In this air cylinder the piston runs in a 50 mm bore between two soft stops 126 mm apart, and the stroke has to be 100 mm. Take the piston's middle as zero, with the rod to the front.

Each stop has a 26.5 mm hole. When the piston lands, a 24.7 x 3.5 mm O-ring lies about 5 mm beyond its face, followed by a 25.5 mm metal land. Something on the piston must close that ring for at least the last 15 mm. There is 35 mm of room beyond the front face and 31 mm beyond the rear.

The rod's 19.94 mm end enters 6 mm, then an M14 x 1.5 tail 22 mm long, tightened to 40 Nm while the piston is held from behind. No air may leak past it.

Two lip seals, 50 x 42 x 3.25 mm, and a split guide ring, 8 mm wide and 46.9 mm inside, are to be carried, with grease for life. Air is at 10 bar; 1,200 a year.

The stops leave 126 - 100 = 26 mm for the body. It is turned from 6061-T6, light to stop at each end, and 49 mm across, so it clears the bore by 0.5 mm a side.

A 25 mm spigot, 25 mm long, stands on each face. It stretches the O-ring by about 1% and closes it for some 17 mm. A tapered nose, 3 mm long, leads it in.

The lip seals sit in 3.5 mm grooves at 8.25 mm either side of the middle. Between them is an 8.2 mm seat for the guide ring, and under it a groove 3 mm wide and 41 mm across stores the grease.

The front spigot is bored 20 mm for the rod's pilot and tapped M14. The rear one has a broached socket for a 12 mm key. Both holes are blind, with about 18 mm of solid metal between them, so air can't pass. Pilot and grooves are cut in one chucking, to run true.

CAD program (FreeCAD, mm):

```python
"""Piston."""

import math
import FreeCAD as App
import Part
from FreeCAD import Vector

EDGE = 0.5  # edge break
POINT = 140  # drill point angle
ROD = 20
TAIL_D = 14
PILOT_L = 6
PISTON_D, PISTON_L = 49, 26
SPIGOT_D, SPIGOT_L, NOSE_L, NOSE = 25, 25, 3, 0.8
GROOVE_D = 42
GROOVE_W = 3.5
GROOVE_AT = 8.25
WEAR_D = 49.9
WEAR_T = 1.5
WEAR_SEAT_W = 8.2
GREASE_D, GREASE_W = 41, 3  # filled for life; it feeds the bore through the wear ring's gap
TAIL_DRILL_D, TAIL_TAP, TAIL_DRILL = 12.5, 31, 35
SOCKET_AF, SOCKET_L, SOCKET_DRILL, SOCKET_MOUTH = 12.1, 12, 18, 14.5  # a 12 mm key holds the piston while the rod is tightened


def tan(degrees):
    return math.tan(math.radians(degrees))


def point_l(d):
    return d / 2 / tan(POINT / 2)


def turned(points):
    """A solid of revolution about Z from (radius, z) points."""
    profile = Part.makePolygon([Vector(r, 0, z) for r, z in points + points[:1]])
    return Part.Face(profile).revolve(Vector(0, 0, 0), Vector(0, 0, 1), 360)


end = PISTON_L / 2 + SPIGOT_L
half = [(PISTON_D / 2, PISTON_L / 2 - EDGE), (PISTON_D / 2 - EDGE, PISTON_L / 2),
        (SPIGOT_D / 2, PISTON_L / 2), (SPIGOT_D / 2, end - NOSE_L), (SPIGOT_D / 2 - NOSE, end), (0, end)]
piston = turned(half + [(r, -z) for r, z in reversed(half)])

for root, width, z in ((GROOVE_D, GROOVE_W, GROOVE_AT), (GROOVE_D, GROOVE_W, -GROOVE_AT),
                       (WEAR_D - 2 * WEAR_T, WEAR_SEAT_W, 0), (GREASE_D, GREASE_W, 0)):
    base = Vector(0, 0, z - width / 2)
    groove = Part.makeCylinder(PISTON_D, width, base).cut(Part.makeCylinder(root / 2, width, base))
    piston = piston.cut(groove)

# rod pilot and tapped hole
tail = turned([
    (0, -end),
    (ROD / 2 + EDGE, -end),
    (ROD / 2, -end + EDGE),
    (ROD / 2, -end + PILOT_L),
    (TAIL_D / 2, -end + PILOT_L),
    (TAIL_D / 2, -end + TAIL_TAP),
    (TAIL_DRILL_D / 2, -end + TAIL_TAP),
    (TAIL_DRILL_D / 2, -end + TAIL_DRILL),
    (0, -end + TAIL_DRILL + point_l(TAIL_DRILL_D)),
])

# key socket, with a 90 degree mouth
socket = turned([
    (0, end),
    (SOCKET_MOUTH / 2, end),
    (TAIL_DRILL_D / 2, end - (SOCKET_MOUTH - TAIL_DRILL_D) / 2),
    (TAIL_DRILL_D / 2, end - SOCKET_DRILL),
    (0, end - SOCKET_DRILL - point_l(TAIL_DRILL_D)),
])
corner = SOCKET_AF / 2 / math.cos(math.radians(30))
corners = [Vector(corner * math.cos(math.radians(a)), corner * math.sin(math.radians(a)), end)
           for a in range(0, 360, 60)]
hexagon = Part.Face(Part.makePolygon(corners + corners[:1])).extrude(Vector(0, 0, -SOCKET_L))

result = piston.cut(tail).cut(socket).cut(hexagon)
Part.show(result)
```
